This part closes the back of a direct-drive motor for a camera gimbal. Datum is the face of the drive's carrier, 42 mm across, on which it sits. The carrier has a register 37.96 mm in diameter and 5 mm long, with three radial M2.5 threads at 2.5 mm. The stator, 38 mm in diameter and 12 mm long, follows directly behind the register.

A round driver board, 36 mm across and 0.8 mm thick, must face the shaft's end with its front at 21 mm, backed by a 0.5 mm heat pad. Its plugs leave sideways, and its two M2 screws stand 30 mm apart, on a line square to the plugs' way out. A slip ring of 6.5 mm passes through the middle of the back. In the pan drive, three M3 screws on a 24 mm circle hang 3 kg of gimbal from the back; allow 3 g downwards. The winding gives off 10 W. With three in a gimbal, that's 600 a year.

Stator, board and shaft must share one axis, or the angle sensor reads wrong. So the cup is turned from bar, in 6061, which also carries the winding's heat away.

One bore of 38.04 mm fits both the carrier's register and the stator, which is bonded in. Behind it the bore steps to 36.6 mm for the board. The floor lies at 22.3 mm: 21 for the board's front, plus 0.8 of board and 0.5 of pad.

The outside is 42 mm, flush with the carrier, and leaves 2 mm of wall. The back is 4.2 mm thick, so an M3 thread has eight turns; 3 g downwards puts 3 x 9.81 x 3 / 3 = 29.4 N on each screw. Two M2 threads hold the board, and a 6.6 mm hole takes the slip ring.

A window 18 mm wide lets the plugs out. Three clearance holes in the rim take the screws to the carrier. A shallow groove runs round the outside.

The part in OpenSCAD (millimetres):

```openscad
// Drive cup. The carrier's face, the brief's datum, lies at z = 12; the cup's back is at the top.

$fn = 96;

CLEAR = 2.9;  // M2.5
DRIVE_D = 42;
DRIVE_LEN = 38.5;
CUP_START = 12;
CUP_FLOOR = 34.3;
STATOR_D = 38;
STATOR_Z = 17;
STATOR_LEN = 12;
CUP_PCD = 24;
CUP_SCREW_Z = 14.5;
CUP_SCREW_ANGLES = [0, 120, 240];
DRIVER_SCREWS = [[0, -15], [0, 15]];
CUP_GROOVE_Z = 22;
CUP_GROOVE_W = 2;
CUP_GROOVE_D = 40.8;
SLIP_D = 6.5;
RIM_CHAMFER = 0.4;
BACK_CHAMFER = 1;
eps = 0.01;

BORE_R = STATOR_D / 2 + 0.02;
SLIP_R = SLIP_D / 2 + 0.05;
CUP_PROFILE = [
    [BORE_R, CUP_START + RIM_CHAMFER],
    [BORE_R + RIM_CHAMFER, CUP_START],
    [DRIVE_D / 2 - RIM_CHAMFER, CUP_START],
    [DRIVE_D / 2, CUP_START + RIM_CHAMFER],
    [DRIVE_D / 2, DRIVE_LEN - BACK_CHAMFER],
    [DRIVE_D / 2 - BACK_CHAMFER, DRIVE_LEN],
    [SLIP_R, DRIVE_LEN],
    [SLIP_R, CUP_FLOOR],
    [18.3, CUP_FLOOR],
    [18.3, STATOR_Z + STATOR_LEN],
    [BORE_R, STATOR_Z + STATOR_LEN]
];


module oblong(u0, u1, v0, v1, r) {
    offset(r = r) offset(delta = -r)
        translate([u0, v0]) square([u1 - u0, v1 - v0]);
}

module floor_hole(d) {
    translate([0, 0, CUP_FLOOR - eps])
        cylinder(d = d, h = DRIVE_LEN - CUP_FLOOR + 2 * eps);
}

module cup_screw_holes(d, depth) {
    for (a = CUP_SCREW_ANGLES)
        rotate([0, 0, a])
            translate([DRIVE_D / 2 - depth, 0, CUP_SCREW_Z])
                rotate([0, 90, 0])
                    cylinder(d = d, h = depth + eps);
}


difference() {
    rotate_extrude($fn = 192)
        difference() {
            polygon(CUP_PROFILE);
            translate([CUP_GROOVE_D / 2, CUP_GROOVE_Z - CUP_GROOVE_W / 2])
                square([(DRIVE_D - CUP_GROOVE_D) / 2 + eps, CUP_GROOVE_W]);
        }

    // window for the plugs
    translate([14, 0, 0])
        rotate([90, 0, 90])
            linear_extrude(DRIVE_D / 2 - 14 + eps)
                oblong(-9, 9, STATOR_Z + STATOR_LEN - 0.5, CUP_FLOOR - 0.5, 1.7);

    for (a = [60, 180, 300])
        rotate([0, 0, a]) translate([CUP_PCD / 2, 0, 0]) floor_hole(3);

    for (p = DRIVER_SCREWS)
        translate(p) floor_hole(2);

    cup_screw_holes(CLEAR, 4);
}
```
